Under a mainboard, this part takes the pull of the four spring screws that press a cooler onto the processor, 14 N each, so that the board stays flat. From the processor's centre the screws lie at ±20.5 mm both ways, in self-clinching M3 standoffs with 4.2 mm shanks that press into this part from below, where their flush heads take the pull, and rise through 5 mm holes in the board. Four posts of 5.5 mm diameter, 16 mm from the centre along each axis, hold it up from the case floor, 8 mm below the board, and their height can be chosen to suit. A 0.5 mm insulating film goes between part and board; 2,000 sets are built a year, for dry air from -20 to 80 °C.

Stiffness in little height points to steel: DC01, 1.5 mm, laser-cut and zinc-plated. With the film it uses 2 of the 8 mm and leaves 6 mm for the posts.

The shape is a frame 38 mm square round a 26 mm window. Its sides are 6 mm wide and centred 16 mm out, right over the four posts. Arms 12 mm wide run along the diagonals to the screws and end in round ears with 4.2 mm holes for the standoffs.

The frame's sides are the weakest section. If the board bears only at their middles, each bends by (28 x 20.5 - 14 x 16) / 2 = 175 N·mm, or 175 / (6 x 1.5² / 6) = 78 MPa, below the steel's yield. There are no bends or pockets; the laser cuts the outline and the holes are drilled to size for clinching.

The part in CadQuery (millimetres):

```python
"""Backplate."""

import cadquery as cq

post_d = 4.2
cpu_pitch = 41
cpu_screws = [(x * cpu_pitch / 2, y * cpu_pitch / 2) for x in (-1, 1) for y in (-1, 1)]
backplate_t = 1.5
backplate_w = 38
backplate_window = 26
t = backplate_t
hole = post_d

plate = cq.Workplane("XY").rect(backplate_w, backplate_w).extrude(t)
for angle in (45, -45):
    arm = cq.Workplane("XY").slot2D(cpu_pitch * 2 ** 0.5 + 12, 12, angle).extrude(t)
    plate = plate.union(arm)

window = (
    cq.Workplane("XY")
    .rect(backplate_window, backplate_window)
    .extrude(t)
    .edges("|Z")
    .fillet(2)
)

result = (
    plate.cut(window)
    .faces(">Z")
    .workplane(origin=(0, 0, 0))
    .pushPoints(cpu_screws)
    .hole(hole)
)
```
